A robot arm stands on a riser whose bolt pattern differs from that of the arm's foot. This part joins the two. Datum: the arm's vertical axis.

- Below: riser top, 220 mm square, with M8 threads at (±80, ±80) mm.
- Above: a round foot, 149 mm across. Four M8 bolts on a 132 mm circle at 0°, 90°, 180° and 270° reach 12 mm below its face. Two 8 mm dowels on the same circle, at 135° and 315°, reach 10.5 mm below it.
- The foot's bolts are turned from above, and must not touch the riser.
- Nothing may stand above the top face outside the foot, where lines and paper slide.
- Load: 150 N m overturning, 150 N m about the axis, 270 N of weight.
- Indoor use with occasional splashes. 2,000 a year.

Two bolt patterns have to meet in one flat piece, so I mill it from 6061-T6 plate and anodise it. It is 200 mm square, which leaves 20 mm from the riser screws to each edge and 10 mm of riser showing all round.

Thickness follows from the foot's bolts. They reach 12 mm down, and 15 mm gives them 1.5 diameters of thread with 3 mm left above the riser. Overturning puts about 150 / 0.132 = 1.1 kN on a bolt, which is light for M8 in this alloy. The threads go right through.

The dowel holes are reamed 10.5 mm deep and stay blind. The four riser holes are 9 mm, countersunk to 18 mm, so flat-headed M8 screws end flush with the top. The vertical corners have a 3 mm radius.

The part in CadQuery (millimetres):

```python
"""Mounting plate."""

import cadquery as cq

CLEAR = {2: 2.2, 2.5: 2.8, 3: 3.4, 4: 4.5, 5: 5.5, 6: 6.6, 8: 9}
PLATE, PLATE_THICK, PLATE_PITCH = 200, 15, 160
FOOT_BOLT_R = 66
SOCKET_AT = 45

plate = (
    cq.Workplane("XY")
    .box(PLATE, PLATE, PLATE_THICK, centered=(True, True, False))
    .edges("|Z")
    .fillet(3)
)

# countersunk corner holes
plate = (
    plate.faces(">Z")
    .workplane()
    .rarray(PLATE_PITCH, PLATE_PITCH, 2, 2)
    .cskHole(CLEAR[8], 18, 90)
)

# M8 tapped through
plate = plate.faces(">Z").workplane().polarArray(FOOT_BOLT_R, 0, 360, 4).hole(8)

# reamed 10.5 deep, after a drill 0.2 smaller that goes 0.6 deeper
plate = (
    plate.faces(">Z")
    .workplane()
    .polarArray(FOOT_BOLT_R, SOCKET_AT + 90, 360, 2)
    .cboreHole(8 - 0.2, 8, 10.5, 10.5 + 0.6)
)

result = plate
```
